Motor pulley for the belt drive of a laboratory shaker. Heights are measured from the top of the plate on which the motor stands, shaft down.
- Motor: 0.36 N m at 2000 rpm. Its 8 mm shaft ends at −36 mm and has a flat 3.5 mm from the centre, from −8 mm down.
- Belt: V-belt section Z, 10 × 6 mm with 40° flanks, its middle at −30 mm.
- Driven wheel: 224 mm pitch diameter. It needs 1 N m and at least 400 rpm.
- Space: 32 mm radius round the shaft, between the plate's underside at −6.35 mm and a cover at −45 mm. Motor screw heads reach down to −11 mm, from 28 mm off the shaft outward. Below the cover a rail of the screwed-on base, its top at −50 mm, runs past 11 mm from the shaft's axis.
- Service: dry drive bay, running for days on end. The pulley must come off with the motor in place.
- Annual quantity: 600.

Torque and speed bound the ratio. With about 5% lost in the belt, 1 N m takes at least 1 / (0.36 × 0.95) = 2.9, and 400 rpm allows at most 2000 / 400 = 5. With a pitch diameter of 50 mm it is 224 / 50 = 4.48, which gives 0.36 × 4.48 × 0.95 = 1.5 N m and 2000 / 4.48 = 446 rpm. A larger pulley would lose torque, and a smaller one would bend a section Z belt too sharply.

I turn it from free-cutting steel and blacken it, which is enough in a dry bay. The groove has 34° flanks, because bending makes the belt's inner side bulge and its wedge slimmer. It is 9.5 mm deep, so the belt stays 3.5 mm off the bottom and grips by its flanks.

The rim is 55 mm across and 16 mm wide. Above it a 24 mm hub carries one radial M5 thread for a set screw on the shaft's flat. The flat takes the 0.36 N m, so a key isn't needed. The set screw is reached from the side, below the plate, and gets medium-strength threadlocker, as shaking would work it loose. To come off the shaft the pulley must drop 27 mm, but the base's rail stops it after 12 mm, so the base is unscrewed first; the motor stays in place.

CAD program (FreeCAD, mm):

```python
"""Pulley."""

import math
import FreeCAD as App
import Part
from FreeCAD import Vector

FLYWHEEL_D = 224
PULLEY_D = 50
BELT_Z = -30
BELT_W = 10
BELT_TOP = 2.5
VEE_DEPTH = 9.5
VEE_ANGLES = {PULLEY_D: 34, FLYWHEEL_D: 38}  # to ISO 4183
MOTOR_SHAFT = 8
SET_SCREW_Z = -15.5


def vee(pitch_d):
    """The groove for a V-belt of section Z, as (radius, height) from below."""
    r = pitch_d / 2 + BELT_TOP
    low = BELT_W / 2 - VEE_DEPTH * math.tan(math.radians(VEE_ANGLES[pitch_d] / 2))
    return [(r, BELT_Z - BELT_W / 2), (r - VEE_DEPTH, BELT_Z - low), (r - VEE_DEPTH, BELT_Z + low), (r, BELT_Z + BELT_W / 2)]


PULLEY_OUT = [(PULLEY_D / 2 + BELT_TOP, -38, 0.5), (PULLEY_D / 2 + BELT_TOP, -22, 0.5), (12, -22), (12, -9, 0.5)]
PULLEY_IN = [(MOTOR_SHAFT / 2, -38), (MOTOR_SHAFT / 2, -9)]


def outline(outer, bore):
    """The closed half section of a turned piece."""
    ring = [*outer, *bore[::-1]]
    corners = []
    for before, (r, z, *cut), after in zip([ring[-1], *ring], ring, [*ring[1:], ring[0]]):
        ways = [Vector(p[0] - r, 0, p[1] - z).normalize() * cut[0] for p in (before, after)] if cut else [Vector()]
        corners += [Vector(r, 0, z) + way for way in ways]
    return Part.makePolygon([*corners, corners[0]])


def turned(outer, bore):
    return Part.Face(outline(outer, bore)).revolve(Vector(0, 0, 0), Vector(0, 0, 1), 360)


pulley = turned([PULLEY_OUT[0], *vee(PULLEY_D), *PULLEY_OUT[1:]], PULLEY_IN)
pulley = pulley.cut(Part.makeCylinder(2.5, PULLEY_D, Vector(0, 0, SET_SCREW_Z), Vector(1, 0, 0)))

result = pulley
Part.show(result)
```
